A plain round button finishes the row of lamps on a toy robot's brow.

- It hangs on one stud that points forward, 4.88 mm across and 1.7 mm high. Nothing else holds it.
- The next lamp sits on a stud 8.0 mm away and must not touch it.
- It stands 3.2 mm proud, one layer of the brick system, with a smooth front.
- A child has to be able to pull it off with fingertips, though there is little to hold.
- It must not drop off when the robot drives or is picked up.
- Tools can hold 0.02 mm on fitting faces.
- Robots built: 50,000 a year, with two buttons each.

A single stud has to hold the button, yet fingertips must get it off. A round socket tight on the stud would have to stretch as a closed ring, and its grip would change sharply with small errors. I use a socket with four flats, 4.82 mm apart, which touch the stud at four places and are 0.06 mm tight. The corners between them are rounded and stay about 0.1 mm clear, so the wall can bend a little.

The disc is 7.8 mm across, which leaves a gap to the next lamp, and 3.2 mm high with a 0.2 mm chamfer round the front. The socket is 2.0 mm deep, so the stud does not bottom. The front is then 1.2 mm thick and the wall between 1.3 and 1.5 mm.

ABS, injection moulded, gives the stiffness and the 0.02 mm fit.

The part in CadQuery (millimetres):

```python
"""Round tile."""

import cadquery as cq

GRID, GAP = 8, 0.2
PLATE_H = 3.2
SOCKET_H = 2.0
SOCKET_FLATS, SOCKET_R = 4.82, 2.1  # a socket for one stud grips by four flats, 0.06 tight, and its round corners stay clear
DISC_D = GRID - GAP


def stud_socket(depth):
    """A socket for one stud, with four flats; it reaches depth to either side of a face."""
    profile = cq.Sketch().rect(SOCKET_FLATS, SOCKET_FLATS).vertices().fillet(SOCKET_R)
    return cq.Workplane("XY").placeSketch(profile).extrude(depth, both=True)


r = DISC_D / 2
body = (
    cq.Workplane("XY")
    .circle(r)
    .extrude(PLATE_H)
    .faces(">Z")
    .edges()
    .chamfer(GAP)
    .cut(stud_socket(SOCKET_H))
)

result = body
```
